- Side padding and insulation round a medical carton in a drone's delivery box.
- The box is 135.8 x 70.4 mm inside, with upright walls and corner radii of about 3 mm.
- The padding stands on a level foam floor and ends 100 mm above it, where a top pad lies.
- The carton measures up to 110 x 50 mm in plan and 90 mm high. It is put in and lifted out from above by hand.
- Sideways load: a 1 kg carton when the aircraft brakes or banks, and when the dropped box rolls over on grass.
- It is glued in and stays in the box. Twelve boxes a year.

The carton needs soft walls on all four sides, 100 mm high. Separate side panels would leave open joints at the corners, where heat gets in. A closed frame has none, but 100 mm is too deep for a simple cut through foam. So I cut flat frames from 10 mm sheet and stack ten of them, all alike. That makes nine flat joints, which would let heat in too, so each frame is also glued to the one below.

Outside, each frame is 135.6 x 70.2 mm, which leaves 0.1 mm to the box's walls all round. The opening is 123.8 x 58.4 mm with 4 mm corners. That leaves 5.9 mm of foam on every side, and a gap of about 7 mm at each end of the carton and 4 mm along each side. Fingers don't fit in at the ends: even with the foam pressed quite flat there is only 12.8 mm, and a finger is about 15 mm thick. So a loop of cloth tape must go under the carton, with its ends on top, to lower and lift it by. Even the largest carton can slide by these gaps, and rise 10 mm to the top pad, so every carton needs loose filling round and over it.

The frames are glued to the box, so the stack can't shift when the carton is pulled out.

The model, in CadQuery:

```python
"""Foam liner: one of the ten frames, with its underside on z = 0. The origin is the aircraft's, so the box's middle lies at x = -210.5, y = 0."""

import cadquery as cq

WALL = 0.8  # the box's wall
MID_SEAM = -139.5
PLY = 3
BAY_FRAME = -283
MIDDLE_FRAME = MID_SEAM - PLY / 2
BAY_PLAY = 0.8
BOX_HALF = 36
BOX_FROM = BAY_FRAME + PLY + BAY_PLAY
BOX_TO = MIDDLE_FRAME - BAY_PLAY
FOAM = 6
LINER_H = 10


def block(inset, radius):
    """A block as high as the liner, set in from the box's outside, with rounded upright edges."""
    return (
        cq.Workplane("XY", origin=((BOX_FROM + BOX_TO) / 2, 0, 0))
        .rect(BOX_TO - BOX_FROM - 2 * inset, 2 * (BOX_HALF - inset))
        .extrude(LINER_H)
        .edges("|Z")
        .fillet(radius)
    )


liner = block(WALL + 0.1, 4 - WALL - 0.1).cut(block(WALL + FOAM, 4))

result = liner
```
